Please design the upper end of an infrared lamp housing. It closes the box, frames the face and takes a carrying handle.

Datum is the centre of the housing's front face. Side plates stand 392 mm apart and will be screwed to your ends. The front is a 1 mm sheet whose top edge is 260 mm up. It needs three screws at 253 mm, on the centreline and 150 mm to each side. The back panel stops 169.7 mm up, with its outer face 84 mm behind the front. Its middle 132 mm is set in as a well, whose outer face is 62 mm behind the front and whose open top your part must close.

A lamp and its fittings fill the space up to 242 mm high and 42 mm deep. The bow handle has M6 threads 180 mm apart, 36 mm behind the front, and may be pulled with 200 N. The air inside is warm, and the metal must be earthed through its neighbours. 300 a year.

Everything here except the holes runs straight across the housing, so one extruded section can hold it all. In 6063-T6 it has a 2.5 mm wall and is sawn to 392 mm.

The top rounds into the back with a 50 mm radius. It then steps in to the back panel and ends in a shelf 170 mm up, which closes the gap above the panel. In front, a rim stands 4 mm proud and shields the sheet's cut edge. Behind it a land supports the sheet and takes its three tapping screws.

Three screw ports in the section receive the side plates' screws, so nothing has to be welded on. Only the 2.8 mm pilots and two 6.6 mm handle holes are drilled. The shell is left bare, so its ends and screws earth it through the side plates.

The part in CadQuery (millimetres):

```python
"""Top shell."""

import math
import cadquery as cq

CASE_W, CASE_H, CASE_DEPTH, CASE_WAIST, CASE_RIM, CASE_ROUND = 400, 530, 96, 85, 4, 50
SIDE_T = 4
SHELL_T = 2.5
FACE_T = 1
INNER_W, SHELL_END = CASE_W - 2 * SIDE_T, 170
SHELL_PORTS = ((-17, 258.7), (-78, 247), (-76, 176.3))
RIM_SCREW_YS = (-150, 0, 150)
RIM_SCREW_Z = 253
PILOT = 2.8  # for ST3.5 tapping screws
HANDLE_PITCH = 180
HANDLE_X = -36
WELL_X = -62
Z = cq.Vector(0, 0, 1)
BOTH = (-1, 1)


def section_plane():
    """The side of the shell, where its section is drawn in x and z."""
    return cq.Workplane("XZ", origin=(0, INNER_W / 2, 0))


def outline(points):
    """A closed wire through corners (x, y) or (x, y, radius)."""
    corners = []
    for before, here, after in zip(points[-1:] + points[:-1], points, points[1:] + points[:1]):
        corner = cq.Vector(*here[:2])
        radius = here[2] if len(here) > 2 else 0
        if not radius:
            corners.append((corner,))
            continue
        back = (cq.Vector(*before[:2]) - corner).normalized()
        on = (cq.Vector(*after[:2]) - corner).normalized()
        half = back.getAngle(on) / 2
        reach = radius / math.tan(half)
        middle = corner + (back + on).normalized() * (radius / math.sin(half) - radius)
        corners.append((corner + back * reach, middle, corner + on * reach))
    start = corners[-1][-1]
    wire = section_plane().moveTo(start.x, start.y)
    for corner in corners:
        wire = wire.lineTo(corner[0].x, corner[0].y)
        if len(corner) == 3:
            wire = wire.threePointArc((corner[1].x, corner[1].y), (corner[2].x, corner[2].y))
    return wire.close()


def folded(points, thickness, radius):
    """The section of a bent sheet: one face runs through the points, the metal lies to their left, and radius (or a point's third number) is the inside radius."""
    ways = [(cq.Vector(*b[:2]) - cq.Vector(*a[:2])).normalized() for a, b in zip(points, points[1:])]
    near, far = [], []
    for point, a, b in zip(points, ways[:1] + ways, ways + ways[-1:]):
        inside, turn = point[2] if len(point) > 2 else radius, a.cross(b).z
        other = cq.Vector(*point[:2]) + Z.cross(a + b) * (thickness / (1 + a.dot(b)))
        radii = (0, 0) if abs(turn) < 1e-9 else (inside + thickness, inside) if turn > 0 else (inside, inside + thickness)
        near.append((*point[:2], radii[0]))
        far.append((other.x, other.y, radii[1]))
    return outline(near + far[::-1])


CASE_EDGE = [(CASE_RIM, CASE_H / 2), (-CASE_DEPTH, CASE_H / 2, CASE_ROUND), (-CASE_DEPTH, SHELL_END + 26, 30), (-CASE_WAIST, SHELL_END)]
FACE_H = CASE_H - 10


def make_shell():
    top = CASE_H / 2
    sheet = folded([(*p[:2], p[2] - SHELL_T) if len(p) > 2 else p for p in CASE_EDGE] + [(WELL_X + 6, SHELL_END)], SHELL_T, 1).extrude(INNER_W)
    rim = outline([(CASE_RIM, top - 1), (CASE_RIM, FACE_H / 2 + 0.4, 0.5), (-FACE_T, FACE_H / 2 + 0.4), (-FACE_T, RIM_SCREW_Z - 7, 0.5), (-FACE_T - SHELL_T, RIM_SCREW_Z - 7, 0.5), (-FACE_T - SHELL_T, top - 1)]).extrude(INNER_W)
    ports = section_plane().pushPoints(SHELL_PORTS).circle(4.2).extrude(INNER_W)
    shell = sheet.union(rim).union(ports)
    shell = shell.cut(section_plane().pushPoints(SHELL_PORTS).circle(1.4).extrude(INNER_W))
    for (x, z), turn in zip(SHELL_PORTS, (-90, -45, 90)):
        slot = (
            section_plane()
            .transformed(offset=(x, z, 0), rotate=(0, 0, turn))
            .rect(5, 1.3, centered=(False, True))
            .extrude(INNER_W)
        )
        shell = shell.cut(slot)
    pilots = (
        cq.Workplane("YZ", origin=(-FACE_T, 0, 0))
        .pushPoints([(y, RIM_SCREW_Z) for y in RIM_SCREW_YS])
        .circle(PILOT / 2)
        .extrude(-SHELL_T)
    )
    return shell.cut(pilots)


handle_holes = (
    cq.Workplane("XY", origin=(0, 0, CASE_H / 2))
    .pushPoints([(HANDLE_X, s * HANDLE_PITCH / 2) for s in BOTH])
    .circle(6.6 / 2)
    .extrude(-SHELL_T)
)

result = make_shell().cut(handle_holes)
```
